We need the face of a small desk robot: it frames the display and closes the case. Origin on the desk under the face's middle; y back, z up.

The body is 46 mm square, R10, with its rim at y = 5.4, a 42 mm square cavity (R8) and seats at y = 8. ST2.2 screws come through it at x ±16.5, z 6.5 and 39.5, reaching y = 1.9. A floor key, 4 × 1.2 mm, starts at y = 6.4.

The display's board, 27.3 × 27.8 mm, is centred at z = 19.9. Its lit area, 21.7 × 10.9 mm, is centred at z = 22, with the glass front at y = 1.5 and a gasket squeezed to 0.7 mm before it. The glass, 26.7 × 19.3 mm, is centred on the board; its lowest 3.6 mm is recessed. A carrier seats at y = 8, with the same screws at x ±17.5, z 22, and 2.4 mm dowels, 2.4 mm long, at x ±17.5, z 29.

A finger presses with 50 N, and a circuit board's edge pushes forward at y = 8, z 10.6 with 70 N. The face shows unfinished. 400 a year, indoors.

The face must look right straight off the printer, so this is a PLA print made face up on its flat back. The 5 mm edge rounding then needs no support; the pocket and the seam's shoulder do, out of sight.

The spigot is 41.4 mm square, 0.3 mm a side smaller than the cavity, and its flat back seats body and carrier and stops the circuit board, all in one plane. A notch over the key stops it going in upside down.

The window is 23.5 × 12 mm, a little larger than the lit area. The gasket's place leaves only 0.8 mm of face round it; below, where the glass is recessed, the face thickens to 1.6 mm. That area is the weak one under a finger and needs a press test.

Screw pilots are 1.8 mm and 7 mm deep, ending in cones that print unsupported 1 mm behind the face. One dowel gets a round 2.6 mm hole, the other a 3.2 × 2.6 mm slot, so spacing errors don't bind.

The model, in build123d:

```python
"""Front cover."""

from build123d import *

SIDE = 46
CORNER_R = 10
MID = SIDE / 2
COVER_DEPTH, EDGE_R = 5, 5
WINDOW_W, WINDOW_H, WINDOW_R, WINDOW_Z = 23.5, 12, 2, 22
WALL, RIB, LEAD_IN, BREAK = 2, 1.2, 0.4, 0.3
PLAY = 0.3  # a side, wherever something slides into a print
LIP_LENGTH, LIP_KEY_W, LIP_KEY_L = 3, 4, 1.6
LIP_END = COVER_DEPTH + LIP_LENGTH
SCREW_PILOT = 1.8
SCREW_PILOT_DEEP = 7
COVER_SCREW_SPAN, LAYER = 33, 0.2
OLED_W = 27.3
OLED_H = 27.8
GLASS_H = 19.3
GLASS_LEDGE = 3.6
LIT_OFFSET = 2.1  # the lit area's middle lies this far above the board's
OLED_Z = WINDOW_Z - LIT_OFFSET
BEZEL_T, CHIN_T, GLASS_PLAY = 0.8, 1.6, 0.8
CARRIER_SCREW_SPAN = 35
DOWEL_D, DOWEL_L, DOWEL_Z, PEG_PLAY = 2.4, 2.4, 29, 0.1
DOWEL_HOLE, DOWEL_DEEP = DOWEL_D + 2 * PEG_PLAY, DOWEL_L + DOWEL_D


def across(y):
    """A plane parallel to the face, y behind it: its x is the product's, its y the height, and it looks to the front."""
    return Plane(origin=(0, y, 0), x_dir=(1, 0, 0), z_dir=(0, -1, 0))


def outline(inset=0):
    """The cube's section, so far inside its skin."""
    with BuildSketch(mode=Mode.PRIVATE) as section:
        with Locations((0, MID)):
            RectangleRounded(SIDE - 2 * inset, SIDE - 2 * inset, CORNER_R - inset)
    return section.sketch


def edges_at(builder, y):
    return builder.edges().filter_by_position(Axis.Y, y - 0.01, y + 0.01).filter_by(lambda e: e.bounding_box().size.Y < 0.01)


pocket_w, pocket_h = OLED_W + 2 * PLAY, OLED_H + 2 * PLAY
with BuildPart() as cover:
    # Plate, with the rounded edge
    with BuildSketch(across(0)):
        add(outline())
    extrude(amount=-LIP_END)
    fillet(edges_at(cover, 0), EDGE_R)
    # Lip: its flat back lies on the print bed, and is the seat for the body's posts, the display carrier and the board
    with BuildSketch(across(COVER_DEPTH)):
        add(outline(-1))
        add(outline(WALL + PLAY), mode=Mode.SUBTRACT)
    extrude(amount=-LIP_LENGTH, mode=Mode.SUBTRACT)
    # Pocket, which clears the module all round; the wall is thinnest only where the gasket backs it
    with BuildSketch(across(CHIN_T)), Locations((0, OLED_Z)):
        Rectangle(pocket_w, pocket_h)
    extrude(amount=CHIN_T - LIP_END, mode=Mode.SUBTRACT)
    with BuildSketch(across(BEZEL_T)), Locations((0, OLED_Z + GLASS_LEDGE / 2)):
        Rectangle(pocket_w, GLASS_H - GLASS_LEDGE + 2 * GLASS_PLAY)
    extrude(amount=BEZEL_T - CHIN_T, mode=Mode.SUBTRACT)
    # Pilots for the six screws and the hole for the carrier's left dowel; they end in a cone, which prints without support
    for d, deep, at, pattern in (
        (SCREW_PILOT, SCREW_PILOT_DEEP, (0, MID), (COVER_SCREW_SPAN, COVER_SCREW_SPAN, 2, 2)),
        (SCREW_PILOT, SCREW_PILOT_DEEP, (0, WINDOW_Z), (CARRIER_SCREW_SPAN, 0, 2, 1)),
        (DOWEL_HOLE, DOWEL_DEEP, (-CARRIER_SCREW_SPAN / 2, DOWEL_Z), (0, 0, 1, 1)),
    ):
        with Locations(across(LIP_END - deep + d / 2)), Locations(at), GridLocations(*pattern):
            Cone(d / 2, 0, d / 2, align=(Align.CENTER, Align.CENTER, Align.MIN), mode=Mode.SUBTRACT)
            Cylinder(d / 2, deep, align=(Align.CENTER, Align.CENTER, Align.MAX), mode=Mode.SUBTRACT)
    # The left dowel places the carrier; the right one lies in a slot, and only keeps it level
    with BuildSketch(across(LIP_END - DOWEL_DEEP + DOWEL_HOLE / 2)) as slot, Locations((CARRIER_SCREW_SPAN / 2, DOWEL_Z)):
        SlotCenterToCenter(2 * PLAY, DOWEL_HOLE)
    extrude(amount=-DOWEL_DEEP, mode=Mode.SUBTRACT)
    extrude(slot.sketch, amount=(DOWEL_HOLE - LAYER) / 2, taper=45, mode=Mode.SUBTRACT)
    chamfer(edges_at(cover, LIP_END), BREAK)
    # Notch for the body's key, so that the cover fits one way only
    with BuildSketch(across(LIP_END)), Locations((0, WALL)):
        Rectangle(LIP_KEY_W + 2 * LEAD_IN, 2 * (RIB + PLAY))
    extrude(amount=LIP_KEY_L + LEAD_IN, mode=Mode.SUBTRACT)
    # Window
    with BuildSketch(across(0)):
        with Locations((0, WINDOW_Z)):
            RectangleRounded(WINDOW_W, WINDOW_H, WINDOW_R)
    extrude(amount=-BEZEL_T, mode=Mode.SUBTRACT)

result = cover.part
```
